- Holds a small stepper motor whose shaft is a lead screw; the screw pushes a slide parallel to a carriage plate.
- Datum: the carriage plate's front face. The screw's axis is 46 mm in front of it.
- Carriage plate: 8 mm thick, with two 4.5 mm holes 28 mm apart, centred on the screw and 4 mm from the motor's mounting face.
- Motor: 42.3 mm square, 22 mm pilot 2 mm high, M3 threads 4.5 mm deep on a 31 mm square.
- Thrust along the screw: 100 N in normal use, 200 N peak, both ways.
- A cover's inner face is 90 mm in front of the datum.
- Slide's rail: 12 mm wide and 8 mm high, on the datum in line with the screw; it ends 8 mm from the motor's mounting face. The slide itself comes to 10 mm from that face.
- Rides up and down at 5 m/s²; indoor air.
- 200 a year.

Thrust acts 46 mm off the foot, so the plate is a short cantilever. At the 200 N peak the foot sees 9.2 N m. A section 48 x 8 mm turns that into 18 MPa, low for 6061 aluminium.

The foot joint works harder. The two M4 screws have only 4 mm of lever to the plate's edge, so each pulls about 9,200/4/2 = 1,150 N. I tap them 10 mm deep into the foot, from behind the carriage plate.

The block is 70 mm long and reaches 24 mm past the screw's axis, enough to back the whole motor. A 22.1 mm bore centres the pilot, and four 3.4 mm holes take the motor screws. The motor's face, milled square to the foot, keeps the screw from tilting toward the carriage plate. It can still swing sideways: M4 screws in 4.5 mm holes 28 mm apart let the foot turn by 0.5/28, about 1 degree, or 1.8 mm in 100 mm of screw. So the foot's screws are tightened last, after the slide has been run from end to end. The plate is anodised.

A plain plate 8 mm thick meets the end of the slide's rail with no gap, and a rail slightly over length keeps the foot from its place. So the face away from the motor has a relief 1 mm deep, 14 mm wide and 9 mm high in the middle of the foot, which leaves 1 mm beyond the rail's end, above it and on each side. Its corners have a 2 mm radius, for a 4 mm cutter. The stress there rises from 18 to about 20 MPa, still low. At the two screws the foot keeps its full 8 mm, so their lever stays 4 mm.

The part in build123d (millimetres):

```python
"""Gap motor plate. NEMA 17 face

The screw's axis is z and the motor's mounting face is z = 0; the carriage plate's front, the brief's datum, is x = 46.
"""

from build123d import *

X, Y, Z = Vector(1, 0, 0), Vector(0, 1, 0), Vector(0, 0, 1)
SIDES = (-1, 1)
PITCH = {3: 0.5, 4: 0.7, 5: 0.8, 6: 1, 8: 1.25, 12: 1}  # M12 is a fine thread
CLEAR = {3: 3.4, 4: 4.5, 5: 5.5, 6: 6.6, 8: 9}  # ISO 273, medium
SCREW_Y = -46
GAP_PLATE = (8, 70, 48)
GAP_PLATE_SCREWS = (-14, 14)
GAP_PLATE_RELIEF = (1, 9, 14)  # depth, height, width; clears the end of the slide's rail, 8 high and 12 wide
NEMA_PILOT = 22
NEMA_HOLES = 31


def on(point, way, across=None):
    """A place at point whose z axis is way."""
    way = Vector(way)
    return Location(Plane(Vector(point), x_dir=across or (Y if abs(way.X) > 0.9 else X), z_dir=way))


def about(middle, size):
    return middle - size / 2, middle + size / 2


def corners(a, b):
    return [(i * a, j * b) for i in SIDES for j in SIDES]


def block(x, y, z, mode=Mode.ADD):
    """A box between two values on each axis."""
    with Locations((sum(x) / 2, sum(y) / 2, sum(z) / 2)):
        Box(abs(x[1] - x[0]), abs(y[1] - y[0]), abs(z[1] - z[0]), mode=mode)


def holes(points, way, d, depth):
    """Holes into a face that looks along way."""
    with Locations(*[on(p, way) for p in points]):
        Cylinder(d / 2, depth, align=(Align.CENTER, Align.CENTER, Align.MAX), mode=Mode.SUBTRACT)


def tapped(points, way, size, depth):
    """Blind threads; the tap drill goes two pitches deeper."""
    holes(points, way, size, depth)
    holes(points, way, round(size - PITCH[size] + 0.01, 1), depth + 2 * PITCH[size])


t, length, width = GAP_PLATE
with BuildPart() as plate:
    block((-SCREW_Y - length, -SCREW_Y), about(0, width), (-t, 0))
    deep, high, wide = GAP_PLATE_RELIEF
    block((-SCREW_Y - high, -SCREW_Y), about(0, wide), (-t, deep - t), Mode.SUBTRACT)
    fillet(plate.edges().filter_by(Axis.Z).group_by(Axis.X)[-2], 2)  # the relief's two inner corners
    holes([(0, 0, 0)], Z, NEMA_PILOT + 0.1, t)
    holes([(a, b, 0) for a, b in corners(NEMA_HOLES / 2, NEMA_HOLES / 2)], Z, CLEAR[3], t)
    tapped([(-SCREW_Y, v, -t / 2) for v in GAP_PLATE_SCREWS], X, 4, 10)

result = plate.part
```
